A free-standing lifting arm for 80 kg has its column on a heavy base, and this part is the base's top. From its centre, three steel runners 120 mm wide and 1140 mm long lie under it at x = 0 and ±510 mm, with two ballast plates of 370 × 1000 × 30 mm between them at x = ±255 mm. The column's foot stands on the centre: 375 mm square, with four 26 mm holes on a 300 mm square, bringing a tilting moment of 2450 N m in any direction. A mains cable comes up the centre through a bush 29 mm across, which stands 2 mm above the middle runner, and an earth lead from the foot, at y = 150 mm, must end on this part. The base may cover 1300 mm square, weight is welcome, and 200 are needed a year.

This part has to be flat, stiff and heavy, so plain plate does all three jobs. I take 15 mm S235, which welds easily to the runners and ballast. At 1150 mm square it weighs about 156 kg and overhangs the runners by 5 mm, a ledge for the weld.

Laser cutting gives the outline and a 50 mm centre hole, which clears the cable's bush. With the arm over a corner, one column bolt takes 2450 / 0.424 = 5.8 kN. Four M20 threads on the 300 mm square carry that. They go right through, and are tapped in one pass with the ballast plates below once these are welded on, so the bolts can run on from one thread into the other.

A blind M4 thread at y = 235 mm takes the earth lead, clear of the column's foot, which ends at 187.5 mm. The plate is too large to tumble, so both faces get a milled 0.5 mm chamfer, which also helps the paint to hold on the edges.

CAD program (build123d, mm):

```python
"""Deck."""

from collections import namedtuple
from build123d import *

EDGE_BREAK = 0.5
DECK_W, DECK_T = 1150, 15
ANCHOR_PITCH = 300
CABLE_WAY_D = 50
STRAP_YS = (150, 235)
DOWN = (0, 0, -1)
BOTH = (-1, 1)
ON_BASE = (Align.CENTER, Align.CENTER, Align.MIN)
COARSE = {3: 0.5, 4: 0.7, 5: 0.8, 6: 1, 8: 1.25, 10: 1.5, 12: 1.75, 16: 2, 20: 2.5}
Holes = namedtuple("Holes", "points along d depth tap thread pitch ream sink", defaults=(0, 0, 0, False, 0))


def tapped(points, along, size, thread, pitch=None, sink=0):
    """Tapped holes, drilled three pitches deeper than their thread."""
    pitch = pitch or COARSE[size]
    return Holes(points, along, round(size - pitch + 0.01, 1), thread + 3 * pitch, size, thread, pitch, sink=sink)


def grid(x, y, z=0, centre=(0, 0)):
    return [(centre[0] + i * x, centre[1] + j * y, z) for i in BOTH for j in BOTH]


def drill(*sets):
    """Cuts sets of holes, with drill point, thread and countersink, in the piece being built."""
    for h in sets:
        with Locations(*[Plane(p, z_dir=h.along) for p in h.points]):
            Cylinder(h.d / 2, h.depth, align=ON_BASE, mode=Mode.SUBTRACT)
            with Locations((0, 0, h.depth)):
                Cone(h.d / 2, 0, 0.3 * h.d, align=ON_BASE, mode=Mode.SUBTRACT)
            if h.tap:
                Cylinder(h.tap / 2, h.thread, align=ON_BASE, mode=Mode.SUBTRACT)
            if h.sink:
                Cone(h.sink / 2, 0, h.sink / 2, align=ON_BASE, mode=Mode.SUBTRACT)


ANCHOR_HOLES = tapped(grid(ANCHOR_PITCH / 2, ANCHOR_PITCH / 2), DOWN, 20, DECK_T + 5)
DECK_EARTH_HOLE = tapped([(0, STRAP_YS[1], 0)], DOWN, 4, 8)

with BuildPart() as deck:
    with BuildSketch():
        RectangleRounded(DECK_W, DECK_W, 6)
        Circle(CABLE_WAY_D / 2, mode=Mode.SUBTRACT)
    extrude(amount=-DECK_T)
    chamfer(edges().filter_by(Plane.XY), EDGE_BREAK)
    drill(ANCHOR_HOLES, DECK_EARTH_HOLE)

result = deck.part
```
